Background: a hydraulic cylinder is pinned between two steel cheeks, but its eye is narrower than the space between them. The pin needs better support at each side of the eye.

Requirements, from the middle plane between the cheeks:
- The cylinder's eye reaches to 43 mm on each side, is 56 mm across, and swings on the pin.
- The cheeks are 12 mm plates with inner faces at 62 mm.
- The pin is 30 mm and goes right through.
- Nearest obstacle: a port on the side of the cylinder's barrel, 45 mm from the pin's axis. The cheek's own edge is closer, at 40 mm.
- The cylinder pushes with 97 kN, shared by the two sides.
- The pin must slide in by hand through both sides.
- Outdoor use; 160 a year.

Without help, the pin would cross a 19 mm gap on each side and bear on 12 mm of cheek: 48.6 kN / (12 x 30 mm) = 135 N/mm², with bending on top. An 18 mm long boss on the inside of each cheek closes the gap to 1 mm, enough for the eye to swing freely. The pin then bears on 30 mm, at about 54 N/mm².

The outside is 56 mm, the same as the eye. That gives a 13 mm wall, and it leaves 12 mm to the cheek's edge for the weld and 17 mm to the barrel's port.

It is a plain sleeve, turned from hollow bar in S355, which welds well to the cheek. The bore is left undersize and finished after welding, through cheek and boss together, because the two must be one straight hole for the pin to slide in. Small bevels at both mouths lead it.

CAD program (build123d, mm):

```python
"""Eye boss. z = 0 is the end on the cheek's inner face, and z points to the cylinder's eye. The bore is drawn as finished after welding."""

from build123d import *

CHEEK_X = 62  # from the middle plane to a cheek's inner face
PIN_D = 30
EYE_W, EYE_BOSS_D = 86, 56
EYE_BOSS_L = CHEEK_X - EYE_W / 2 - 1


def spin(profile, plane=Plane.XY, mode=Mode.ADD):
    """Revolves (radius, height) corners about the plane's normal."""
    half = Face(Wire.make_polygon([plane.from_local_coords((r, 0, z)) for r, z in profile]))
    revolve(half, Axis(plane.origin, plane.z_dir), mode=mode)


def sleeve(outside, bore, length, lead=1):
    """Corners of a turned sleeve with a lead-in at both mouths."""
    r, b = outside / 2, bore / 2
    return [(b + lead, 0), (r - 1, 0), (r, 1), (r, length - 1), (r - 1, length), (b + lead, length), (b, length - lead), (b, lead)]


EYE_BOSS_PROFILE = sleeve(EYE_BOSS_D, PIN_D, EYE_BOSS_L)

with BuildPart() as boss:  # bored in line with its cheek: it bears the pin close to the cylinder's eye
    spin(EYE_BOSS_PROFILE)

result = boss.part
```
